At each end of a robot elbow's travel, a fixed stop on the elbow must meet a rubber-faced buffer on the upper arm. Datum: the elbow's machined face, heights outward.
- The stop's centre is 118 mm from the joint's axis. The elbow is aluminium A356-T6, and has there a bore of 22, 10.5 deep, with an M10 thread below it.
- The round buffer is 36 across, on the same radius, and fills heights 6 to 28. The upper arm's face is at 28.
- At the end of normal travel the two centres are still 38 mm apart and nothing may touch. Contact must come within the next 6 mm.
- The reducer's flange leaves 23 mm from the stop's centre.
- A runaway brings about 90 J, with an estimated peak of 45 kN.
- Two in each robot, 1,600 a year.

Contact has to come when the centres are between 38 and 32 mm apart, and the buffer's radius is 18. A round dog of 32 mm touches at 34. Being round, it needs no turning into position, and it can be turned from bar. The steel is C45, painted.

It stands 20 high, 8 short of the upper arm, and so meets the buffer from 6 to 20, on average 13 mm off the elbow. About the middle of its spigot, 5 mm deep, the blow tips it with 45 × 18 = 810 N m. On a 16 mm edge that would load an M10 screw of class 10.9 with 51 kN, just under its yield, but the aluminium can't bear so much on a mere edge. The screw is therefore an M12, and the dog has a foot. The screw's head is sunk 12 deep, flush with the top, out of the buffer's way.

A 22 mm spigot, 10 long, takes the sideways force, so the screw isn't sheared. It presses on the aluminium with 45,000 / 220 = 205 MPa, which is about its yield. The seat therefore has to be inspected in the first crash test.

Without a foot, the dog wouldn't hold the full blow. Half the ring on which it would stand is 212 mm² of aluminium, which yields at 43 kN, centred 8.7 mm from the screw's axis: 43 × 8.7 = 374 N m of the 810. The foot is 40 across and 5 high, so it stays 1 mm below the buffer and 3 mm from the reducer's flange. On it the aluminium bears the tipping at 13 mm, with 810 / 13 = 62 kN in the M12 screw of class 10.9, which yields at 79.

The elbow's designer is asked for an M12 thread in place of the M10, down to 35 mm below the face. The screw is 40 long and fills 21 mm of it.

The part in FreeCAD (millimetres):

```python
"""Stop dog."""

import FreeCAD as App
import Part
from FreeCAD import Vector

PLAY = 0.04  # a spigot is this much under its seat
SCREW = {3: (0.5, 3.4, 6, 5.5, 2.5), 4: (0.7, 4.5, 8, 7, 3), 5: (0.8, 5.5, 9.5, 8.5, 4), 6: (1, 6.6, 11, 10, 5),
         8: (1.25, 9, 14, 13, 6), 10: (1.5, 11, 17, 16, 8), 12: (1.75, 13.5, 20, 18, 10)}
DOG_D, DOG_H, DOG_SPIGOT, DOG_SUNK = 32, 20, 22, 10
DOG_FOOT, DOG_FOOT_H = 40, 5  # spreads the tipping on the aluminium, and passes below the buffer
DOG_BOLT_M, DOG_BOLT_GRIP = 12, DOG_H - 12


def revolved(profile):
    """Corners (radius, height) turned about the z axis."""
    points = [Vector(r, 0, z) for r, z in profile]
    face = Part.Face(Part.makePolygon(points + points[:1]))
    return face.revolve(Vector(0, 0, 0), Vector(0, 0, 1), 360)


def stop_dog_profile():
    r, spigot, hole, head = DOG_D / 2, (DOG_SPIGOT - PLAY) / 2, SCREW[DOG_BOLT_M][1] / 2, SCREW[DOG_BOLT_M][2] / 2
    return ((hole, -DOG_SUNK), (spigot - 0.5, -DOG_SUNK), (spigot, 0.5 - DOG_SUNK), (spigot, 0),
            (DOG_FOOT / 2, 0), (DOG_FOOT / 2, DOG_FOOT_H), (r, DOG_FOOT_H), (r, DOG_H - 2), (r - 2, DOG_H),
            (head, DOG_H), (head, DOG_BOLT_GRIP), (hole, DOG_BOLT_GRIP))


result = revolved(stop_dog_profile())
Part.show(result)
```
